Inside a toy robot's head, small lamps on a level circuit board light a translucent face from behind. This part sends their light forward. It also guides and stops a push-button above the board. Datum: board top, z up, the button's axis at x 0, y 0, the face towards -y, in mm.
- Tact switch on the axis: 6 x 6 body, the lamps ahead of it.
- Button: plunger 5 across; above it a flange 9.8 across and 1.2 thick, with its underside at z 22.9 at rest. It must stop after 0.7 of travel.
- Head cover: a round socket, 12.4 bore, from z 22.4 up to a ceiling at z 24.45.
- Room inside the face: 18 from the axis up to z 15, and 11 at z 22.
- A child's slap on the button must end in the head cover.
- 200,000 a year.

Two jobs share one moulding because both sit between the board and the crown. White ABS reflects well and can be cemented into the head cover.

The reflector is a 1.4 mm wall in three flats, with its wings turned towards the face. It passes ahead of the switch and starts 0.3 mm above the board, so it never presses on it. It leans back by about 0.9°, which lets it leave the mould. Its sides end at about z 14.4 and its middle rises to z 22.2, as the room narrows.

On top sits a cup, 12.3 mm across with a 1 mm wall. Its floor is at z 22.2, which gives the flange its 0.7 mm of travel, and is 1.4 mm thick to take the slap. A 5.5 mm hole guides the plunger. The cup's rim bears on the socket's ceiling, but a downward slap pulls on the cement round it, so that joint must be tested.

CAD program (FreeCAD, mm):

```python
"""Light box. A white reflector behind the face. Its cup, cemented into the head cover, guides the button and stops it, so that a blow goes into the head cover. The board's top lies at z 57.5 here, not at 0."""

import FreeCAD as App
import Part
from FreeCAD import Vector
from math import radians, tan

WALL = 1.4
RIB = 1.2
DRAFT = 0.6
FLANGE_Z = 81.6
PLUNGER_D = 5
BUTTON_STOP = 0.7
BUTTON_PLAY = 0.35
COLLAR_Z, SHELF_Z = FLANGE_Z + BUTTON_PLAY, FLANGE_Z - RIB - BUTTON_STOP
CUP_D, CUP_WALL = 12.3, 1  # the cup round that flange
REFLECTOR = ((-12.6, -10.6), (-8, -6), (8, -6), (12.6, -10.6))  # the light box's wall in plan
REFLECTOR_LEAN, REFLECTOR_LIFT, GABLE_Z = Vector(0, 0.016, 1), 0.3, 70
BOARD_T = 1.0
BOARD_Z = 56.5
BOARD_TOP = BOARD_Z + BOARD_T
Z = Vector(0, 0, 1)


def slope(angle):
    return tan(radians(angle))


def pin(start, way, d, length, draft=DRAFT):
    """A round boss or hole, d across at start, that widens by its draft along way."""
    if draft:
        return Part.makeCone(d / 2, d / 2 + length * slope(draft), length, start, way)
    return Part.makeCylinder(d / 2, length, start, way)


def reflector_gable():
    """The light box's height, seen from the front: it follows the room inside the face."""
    corners = [(-15, BOARD_TOP), (15, BOARD_TOP), (15, GABLE_Z), (6.5, SHELF_Z), (-6.5, SHELF_Z), (-15, GABLE_Z)]
    points = [Vector(x, -15, z) for x, z in corners]
    return Part.Face(Part.makePolygon(points + points[:1])).extrude(Vector(0, 25, 0))


path = Part.makePolygon([Vector(x, y, BOARD_TOP + REFLECTOR_LIFT) for x, y in REFLECTOR])
outline = path.makeOffset2D(WALL / 2, join=0, openResult=False)

box = Part.Face(outline.Wires[0]).extrude(REFLECTOR_LEAN * 25)
box = box.common(reflector_gable())
box = box.fuse(pin(Vector(0, 0, COLLAR_Z), -Z, CUP_D, COLLAR_Z - SHELF_Z + WALL)).removeSplitter()
shelf = Vector(0, 0, SHELF_Z)
box = box.cut(pin(shelf, Z, CUP_D - 2 * CUP_WALL, 3))
box = box.cut(pin(shelf, -Z, PLUNGER_D + 0.5, WALL, 0))

result = box.removeSplitter()
Part.show(result)
```
